When the plunger of our syringe pump meets its stop, the motor stalls, and the controller has to notice. A light beam beside the motor shaft is there for that; your part, turning with the shaft, must interrupt it.

Distances are from the motor's face, along the shaft:
- Shaft: 5 mm in diameter, round up to 9 mm.
- Motor's centring rim: fixed, 22 mm in diameter, ends at 2 mm.
- Light sensor: its slot is open from 5.8 to 9.8 mm and closed 17 mm from the axis. The beam crosses 13 mm from the axis.
- Drive pulley: begins at 9.5 mm.

One motor turn moves the plunger 0.53 mm. A stall should show within 0.05 mm of commanded travel. The shaft turns at up to 188 rev/min, and the part carries no load but its own. It works inside the housing, and must be adjustable along the shaft at assembly. Plan for 1,000 a year.

Twelve holes answer the need for an early signal: one passes the beam every 0.53 / 12 = 0.044 mm of plunger travel. They are 2 mm wide on a 13 mm radius, where the beam crosses, with 4.8 mm of metal between them to darken it.

The disc is 30 mm across, so it stays 2 mm short of the slot's end. It is 1 mm thick, and in the middle of the 4 mm slot that leaves 1.5 mm on either side.

Disc and hub are turned in one piece from 6061 aluminium, then drilled. Black anodising keeps reflections down.

The hub points toward the motor, because the pulley takes the space on the other side. It is 5 mm long, so the whole part takes 6 mm of the 7.5 mm between rim and pulley. At 13 mm diameter it has a 4 mm wall round the 5 mm bore, enough thread for an M3 set screw. That screw grips the round shaft, so the fitter can slide the disc to the middle of the slot.

The part in build123d (millimetres):

```python
"""Stall disc.

z = 0 is the disc's face on the hub's side, 7.3 mm from the motor's face once the disc is in the middle of the slot; z points away from the motor.
"""

from build123d import *

DISC_D, DISC_T, DISC_HUB_D, DISC_HUB_L, DISC_HOLES, DISC_HOLE_R, DISC_HOLE_D, MOTOR_SHAFT_D = 30, 1, 13, 5, 12, 13, 2, 5
UP = (Align.CENTER, Align.CENTER, Align.MIN)
DOWN = (Align.CENTER, Align.CENTER, Align.MAX)


def facing(x, y, z, way):
    return Plane((x, y, z), z_dir=way).location


with BuildPart() as disc:
    Cylinder(DISC_HUB_D / 2, DISC_HUB_L, align=DOWN)
    Cylinder(DISC_D / 2, DISC_T, align=UP)
    Hole(MOTOR_SHAFT_D / 2)
    with PolarLocations(DISC_HOLE_R, DISC_HOLES):
        Hole(DISC_HOLE_D / 2)
    with Locations(facing(DISC_HUB_D / 2, 0, -DISC_HUB_L / 2, (1, 0, 0))):
        Hole(1.5, DISC_HUB_D / 2)

result = disc.part
```
